Each of a robot car's four gearboxes hangs beneath a 1.6 mm circuit board, and a block has to join the two. Take the board's underside as datum. The gearbox has a flat upright side and two 3.1 mm through holes, one above the other, 3.85 and 21.35 mm below the board. M3 × 30 bolts pass through its 18.8 mm thickness, then the block, into lock nuts 4 mm high.

From above, two M3 × 6 screws come through the board, 10 mm apart in a line parallel to the gearbox's side and centred over the bolts. The wheel's middle lies 40.4 mm beyond the gearbox face that meets the block and 20.5 mm to one side of the bolts, and can carry 3.4 N. Nothing may hang lower than 32 mm below the board. The yearly requirement is 16,000, assembled by hand.

Two pairs of screws cross at right angles here, and the upper pair needs real threads in a thin piece. Aluminium 6061-T6 flat bar, 15 × 5 mm, gives that with no mould: it is sawn to 24 mm, drilled and tapped in a jig, and anodised.

The 5 mm thickness leaves 1 mm of wall on each side of the M3 threads and lets the 30 mm bolts pass fully through their nuts. The 15 mm width leaves 1 mm outside the threads, and 1.9 mm between them and the upper cross hole. The cross holes are 3.2 mm. The threads are 6 mm deep in 8 mm holes; the screws enter by 4.4 mm.

The wheel load acts 42.9 mm outward from the block's middle: 3.4 × 42.9 = 146 N mm. Levered over half the thickness, that pulls the two screws with 58 N in all. The load also acts 20.5 mm to one side: 3.4 × 20.5 = 70 N mm, which over the 10 mm between the screws adds 7 N to one and takes 7 N from the other. The harder-pulled screw holds 36 N, which M3 threads in aluminium take easily.

The part in FreeCAD (millimetres):

```python
"""Motor block. Its top face, which seats under the circuit board, lies at z = 0."""

import FreeCAD as App
import Part
from FreeCAD import Vector

WHEEL_R = 30
BASE_Z = 42.6
M3_CLEAR = 3.2
LEAD_IN = 0.3
MOUNT_PITCH = 17.5
BLOCK, BLOCK_SCREW_PITCH, BLOCK_THREAD, BLOCK_DRILL = (15, 5, 24), 10, 6, 8


def row(ways, pitch):
    """Evenly spaced points in a straight row, centred on the origin."""
    return [((k - (ways - 1) / 2) * pitch, 0) for k in range(ways)]


def pegs(diameter, start, end, places):
    """Round bosses or cores from one level to another."""
    return [Part.makeCylinder(diameter / 2, abs(end - start), Vector(x, y, min(start, end))) for x, y in places]


def lead_in(diameter, z, way, places):
    """The chamfer at the mouth of a bore that runs from z along +z (1) or -z (-1)."""
    return [
        Part.makeCone(diameter / 2 + LEAD_IN, diameter / 2 - 0.2, LEAD_IN + 0.2, Vector(x, y, z), Vector(0, 0, way))
        for x, y in places
    ]


BLOCK_HOLES_Z = [WHEEL_R - BASE_Z + way * MOUNT_PITCH / 2 for way in (1, -1)]

block = Part.makeBox(*BLOCK, Vector(-BLOCK[0] / 2, -BLOCK[1] / 2, -BLOCK[2]))
for z in BLOCK_HOLES_Z:
    block = block.cut(Part.makeCylinder(M3_CLEAR / 2, 2 * BLOCK[1], Vector(0, -BLOCK[1], z), Vector(0, 1, 0)))
block = block.cut(pegs(3, 0, -BLOCK_THREAD, row(2, BLOCK_SCREW_PITCH)))
block = block.cut(pegs(2.5, 0, -BLOCK_DRILL, row(2, BLOCK_SCREW_PITCH)))
block = block.cut(lead_in(3, 0, -1, row(2, BLOCK_SCREW_PITCH)))

result = block.removeSplitter()
Part.show(result)
```
